- Carries a robot wrist's swing shaft on its pitch actuator.
- Datum: pitch axis and output face; x forward, y up, z into the actuator.
- Output: 8 mm spigot, 3 mm long; four M3 threads on a 25 mm circle, first at 45°.
- Swing shaft: 8 mm, upright at x = 0, z = −7, entering 14.5 mm below its shoulder at y = 24. Rear flat 4.5 mm down; 3 mm cross hole along z, 11 mm down.
- Pitch stop: fixed, radii 21 to 27.5 mm, z = −6 to 12. At −95° its end lies on the radius at −60°. At +95° its other end is a flat 10 mm below the axis, 5° off level.
- Swing stops: two 10 x 10 mm buffers with 6 mm M4 studs at (21, 31), their ends 17 mm either side of the shaft.
- Above: 30 mm round nose from y = 26; link from y = 37.
- Peak torques: pitch 8, swing 3.5 N m.
- One yearly.

One 14 mm plate serves both axes, milled from 6061-T6. It is centred on the swing shaft, so 3 mm of metal remains on each side of the 8 mm bore, and a buffer on each face ends 7 + 10 = 17 mm from the shaft, as asked.

A 19 mm radius disc sits on the output and turns inside the pitch stop with 2 mm to spare. Its M3 heads are sunk 3.5 mm.

The neck rises to y = 24. A 3 mm cross pin carries torque and weight, and an M4 set screw on the shaft's flat takes up play. The neck's rear face, 10 mm behind the axis, is one pitch stop.

In front, a horn rises to y = 36, 1 mm under the link and 1 mm clear of the nose. One M4 thread through it takes both buffers' studs. Its lower flank runs along a radius at 35°, so at −95° it lies flat on the other end of the stop.

The part in CadQuery (millimetres):

```python
"""Knuckle. A disc on the pitch servo, a neck for the swing shaft, and a horn in front that bears the swing's buffers. The servo's output face is at z = 25."""

import math
import cadquery as cq

SWING_OFFSET = 18
SLIP = 0.02
LEAD = 0.5
CLEAR = {2.5: 2.9, 3: 3.4, 4: 4.5, 5: 5.5, 6: 6.6, 8: 9, 10: 11, 16: 18}
SEATS = {2.5: 5, 3: 6, 4: 8, 5: 9.5, 6: 11, 8: 14}


def circle(d, count, start=0):
    """Points evenly spaced on a pitch circle."""
    return [polar(d / 2, start + 360 * k / count) for k in range(count)]


def polar(r, angle):
    return r * math.cos(math.radians(angle)), r * math.sin(math.radians(angle))


PITCH_FACE = 25
KNUCKLE_R, KNUCKLE_T, NECK_W, NECK_TOP, KNUCKLE_SCREWS, KNUCKLE_SINK, KNUCKLE_PILOT = 19, 14, 20, 24, circle(25, 4, 45), 3.5, 8
WRIST_SHAFT = 8
WRIST_SHAFT_L = 15
SET_DOWN, PIN_DOWN, CROSS_PIN = 4.5, 11, 3  # under a shaft's shoulder: a set screw takes up the play, a cross pin carries torque and weight
HORN_FLANK = 35
SWING_PAD, SWING_PAD_AT, SWING_STUD = 10, (21, 31), (4, 6)  # the horn bears a polyurethane buffer on each face


def pilot_drill(d):
    """The drill that goes ahead of a reamer."""
    return round(d, 1) - (0.2 if d < 13 else 0.5)


def reamed(body, point, d):
    """A reamed through hole with a lead-in, from the top face."""
    return body.faces(">Z").workplane(origin=(0, 0, 0)).pushPoints([point]).cskHole(d, d + 2 * LEAD, 90)


def blind_bore(d, depth):
    """The space of a blind reamed hole with a lead-in, down along -Y from the origin; it is drilled 1 deeper."""
    r, drill = d / 2, pilot_drill(d) / 2
    return [(0, 0), (r + LEAD, 0), (r, -LEAD), (r, -depth), (drill, -depth), (drill, -depth - 1), (0, -depth - 1)]


KNUCKLE_FACE = PITCH_FACE - KNUCKLE_T

back, front, top = SWING_PAD_AT[0] - SWING_PAD / 2, SWING_PAD_AT[0] + SWING_PAD / 2, SWING_PAD_AT[1] + SWING_PAD / 2

neck = (
    cq.Workplane("XY", origin=(0, 0, KNUCKLE_FACE))
    .polyline([(-NECK_W / 2, 0), (0, 0), (front, front * math.tan(math.radians(HORN_FLANK))), (front, top), (back, top), (back, NECK_TOP), (-NECK_W / 2, NECK_TOP)])
    .close()
    .extrude(KNUCKLE_T)
)
part = cq.Workplane("XY", origin=(0, 0, KNUCKLE_FACE)).circle(KNUCKLE_R).extrude(KNUCKLE_T).union(neck)
part = part.edges("|Z").filter(lambda e: 1 < e.Center().y < top - 1 and 0 < e.Center().x < front - 1).fillet(3)
part = part.edges("|Z").filter(lambda e: 1 < e.Center().y < NECK_TOP - 1 and e.Center().x < 0).fillet(5)
part = part.edges("|Z").filter(lambda e: e.Center().y > top - 1).fillet(2)

part = reamed(part, (0, 0), KNUCKLE_PILOT)
part = (
    part.faces("<Z")
    .workplane(origin=(0, 0, 0))
    .pushPoints(KNUCKLE_SCREWS)
    .cboreHole(CLEAR[3], SEATS[3], KNUCKLE_SINK)
)

wrist = (
    cq.Workplane("XY", origin=(0, NECK_TOP, SWING_OFFSET))
    .polyline(blind_bore(WRIST_SHAFT, WRIST_SHAFT_L))
    .close()
    .revolve(360, (0, 0), (0, 1))
)
set_screw = (
    cq.Workplane("YZ", origin=(-NECK_W, NECK_TOP - SET_DOWN, SWING_OFFSET))
    .circle(4 / 2)  # M4
    .extrude(NECK_W)
)
part = part.cut(wrist).cut(set_screw)

part = reamed(part, (0, NECK_TOP - PIN_DOWN), CROSS_PIN + SLIP)
part = part.faces(">Z").workplane(origin=(0, 0, 0)).pushPoints([SWING_PAD_AT]).hole(SWING_STUD[0])  # M4

result = part
```
